The palm and fingers hold garden shears by two steel handles, and this part covers the one that carries the latch. Distances are in mm behind the pivot.

- The handle is D-shaped, gently bowed and solid. It runs from the shoulder at about 20 to its end at 129, and is 9.2 wide and 8.5 deep at 36, 7.8 wide and 10.4 deep at 75.
- On its inner side a 6 mm wide groove runs from 69 to 111. A leaf spring 5.5 wide lies in it, rises out of it from about 100 and must move freely.
- A latch lug 5 mm thick grows from the inner side between 113 and 124.
- The hand presses with up to 200 N, often wet with sap or rain.
- It must feel warm, must not slip, and may contain no plastic. No hard edge or joint may lie under the palm, which rests on the front and outer side.
- 10,000 a year.

Leather meets the ban on plastic, feels warm and grips when damp. At 1.2 mm thick it leaves the handle 10.2 mm wide and 12.8 mm deep at 75 mm behind the pivot, still slim enough for the fingers to close round.

The handle is bowed and changes its section all along, so a flat wrap would crease. The hide is stretched damp round a last of the handle's shape, with its edges drawn together at the back. Once dry it is trimmed so that they butt, then opened and glued on. The edges leave a 0.2 mm butt seam along the back, where solid steel supports it and the palm doesn't rest.

Both ends are cut on the slant, with corners rounded to 2.5 mm.

On the inner side a notch 6 mm wide runs from 94 mm out through the rear end. It starts 6 mm before the leaf rises out of its groove and lets the lug through. Further forward the leather spans the groove and covers the leaf's root.

The part in CadQuery (millimetres):

```python
"""Counter grip. The pivot is the z axis and the handle runs toward -x, so 75 mm behind the pivot is x = -75; z = 0 is the middle of the handle's depth."""

from math import cos, radians, sin, tan

import cadquery as cq

HALF = 4  # half the thickness at the shoulders
DRAFT = 7
NECK_X = -30  # where the shoulder becomes the handle
LAND_END = -9
BOW = [(-33, -15.9, -33, -17.3), (-28, -15.6, -27.6, -17), (-23.5, -12.9, -22.2, -14.2), (-20.2, -7.6, -18.4, -8.2), (-18.7, 0.45, -16.8, 0.05)]
SHOULDER = [(-9, -12.1, -10.2, -10.2), (-14, -17.2, -15.6, -13.2), (-20, -21.4, -21, -15.5), (-27, -24.3, -27, -17.3), (-33, -25.1, -33, -18.2)]
JAW_RUNS = [  # as seen from the back
    [(LAND_END, 0.45, -8.5, 0.05)],
    [(-7.4, 5.2, -6.9, 4.9), (-5, 9.8, -5.1, 8.3)],
    [(1, 9.4, 1, 7.9), (10.2, 11.9, 10.2, 10.7)],
    [(30, 10.75, 29.8, 9.6), (48, 5.95, 47.7, 5), (59.5, 0.7, 59, 0.3)],  # its back guards the shut blade's edge
    [(60.4, -0.8, 59.8, -0.7), (59.2, -2.2, 58.9, -1.5)],
    [(40, 1.5, 40.1, 2), (25, 2.7, 25, 3.2), (13, 2.4, 12.8, 2.9)],
    [(9.6, 0, 8.7, 0.5), (7, -5, 5.9, -4.2), (0.5, -8.7, 0.1, -7.2), (-5.5, -9.8, -6, -8.2), *SHOULDER]]
HANDLE = [(-36, 15.7, 24.9, 4.25), (-43, 14.6, 23.4, 4.6), (-51, 13, 21.2, 4.9), (-59, 11.7, 19.7, 5.1), (-67, 10.7, 18.6, 5.2),
          (-75, 10.1, 17.9, 5.2), (-83, 9.8, 17.55, 5.2), (-91, 9.75, 17.6, 5.1), (-99, 10, 17.9, 4.9), (-107, 10.6, 18.4, 4.6)]
LUG_TIP = [(-115, 11.5, 19.3, 4.1), (-120, 12.6, 19.7, 3.6), (-124, 13.5, 19.3, 3), (-127.8, 14.4, 17.4, 1.7), (-129.3, 15.3, 16.2, 0.6)]
LEATHER = 1.2
GRIP_SECTION = [(0, 0), (0.03, 0.37), (0.08, 0.7), (0.18, 0.97), (0.32, 0.99), (0.5, 0.91), (0.63, 0.82), (0.88, 0.49), (1, 0)]  # shares of width and depth
GRIP_FRONT = [(-18, 11.5, 20.4, HALF), (-24, 14.4, 23.4, HALF), (NECK_X, 15.9, 24.9, HALF)]
GRIP_FRONT_CUT = [(-18.8, 24.5), (-20.6, 18.4), (-27.4, 17.3), (-29.5, 8)]
COUNTER_REAR_CUT = [(-116, 8.5), (-120, 13.8), (-124.4, 17.4), (-121, 23)]
GRIP_CUT_R = 2.5
SEAM, SEAM_GAP = [(-14, 20.7), (-36, 20.2), (-59, 15.5), (-83, 13.5), (-107, 14.4), (-128, 19.2)], 0.2  # on the back, over solid steel
NOTCH_AT, NOTCH_L, NOTCH_H = (-110, 5, 0), 32, 20  # lets the leaf and the lug out
GROOVE_W = 6


def flank(point, angle):
    """A point on the forged flank, which leaves the rim with draft and rounds over to the face at 75 degrees."""
    rim, face = cq.Vector(*point[:2]), cq.Vector(*point[2:])
    most = HALF * tan(radians(DRAFT))
    lean = cq.Vector(*[max(-most, min(most, way)) for way in (face - rim).toTuple()])
    up, over = sin(radians(angle)) / sin(radians(75)), (1 - cos(radians(angle))) / (1 - cos(radians(75)))
    return rim + (lean + cq.Vector(0, 0, HALF)) * up + (face - rim - lean) * over


def forged_head():
    """One die's share of a head, from the neck forward."""
    levels = []
    for angle in (0, 25, 50, 75):
        outline = cq.Workplane().spline([flank(SHOULDER[-1], angle), flank(BOW[0], angle)])
        for run in [BOW[1:], *JAW_RUNS]:
            outline = outline.spline([flank(point, angle) for point in run], includeCurrent=True)
        levels.append(outline.wire().val())
    behind = cq.Workplane("YZ", origin=(NECK_X, 0, 0)).rect(100, 100).extrude(-10)
    return cq.Workplane(obj=cq.Solid.makeLoft(levels)).cut(behind)


def forged_half():
    """Head and handle; the handle carries on the D section of the neck."""
    head = forged_head()
    neck = head.faces("<X").val()
    box = neck.BoundingBox()
    sections = [neck.outerWire()]
    for x, inner, outer, depth in HANDLE + LUG_TIP:
        widen = (outer - inner) / box.ylen
        place = cq.Matrix([
            [1, 0, 0, x - NECK_X],
            [0, widen, 0, -inner - widen * box.ymax],
            [0, 0, depth / HALF, 0]])
        sections.append(neck.transformGeometry(place).outerWire())
    return head.union(cq.Workplane(obj=cq.Solid.makeLoft(sections))).mirror("XY", union=True)


def grip_section(x, inner, outer, depth):
    """The outside of the leather at one row of a handle."""
    side = [(inner - LEATHER + across * (outer - inner + 2 * LEATHER), up * (depth + LEATHER)) for across, up in GRIP_SECTION]
    around = side + [(y, -z) for y, z in side[-2:0:-1]]
    return cq.Workplane("YZ", origin=(x, 0, 0)).spline(around, periodic=True, makeWire=True).val()


def grip_scrap():
    """What is trimmed off both ends of a grip, joined round the outside."""
    return (
        cq.Workplane(origin=(0, 0, -2 * HALF))
        .polyline([*GRIP_FRONT_CUT, (-10, 8), (-10, 40), (-135, 40), (-135, 8), *COUNTER_REAR_CUT, (-110, 30), (-20, 30)])
        .close()
        .extrude(4 * HALF)
        .edges("|Z")
        .filter(lambda edge: 10 < edge.Center().y < 20)  # the inner corners of both cuts
        .fillet(GRIP_CUT_R)
    )


def seam_gap():
    seam = cq.Edge.makeSpline([cq.Vector(*point) for point in SEAM])
    left, right = [], []
    for step in range(21):
        at = seam.positionAt(step / 20)
        aside = cq.Vector(0, 0, 1).cross(seam.tangentAt(step / 20)).normalized() * (SEAM_GAP / 2)
        left.append((at + aside).toTuple()[:2])
        right.append((at - aside).toTuple()[:2])
    return (
        cq.Workplane()
        .spline(left)
        .lineTo(*right[-1])
        .spline(right[-2::-1], includeCurrent=True)
        .close()
        .extrude(-2 * HALF)
    )


# Leather round a handle on the +y side, cut on the slant at both ends. Its edges butt on the back, which is -z.
steel = forged_half().rotate((0, 0, 0), (1, 0, 0), 180)
leather = cq.Solid.makeLoft([grip_section(*row) for row in GRIP_FRONT + HANDLE + LUG_TIP[:-1]])
plain = cq.Workplane(obj=leather).cut(grip_scrap()).cut(steel).cut(seam_gap())
cover = plain.cut(cq.Workplane(origin=NOTCH_AT).box(NOTCH_L, NOTCH_H, GROOVE_W))

result = cover
```
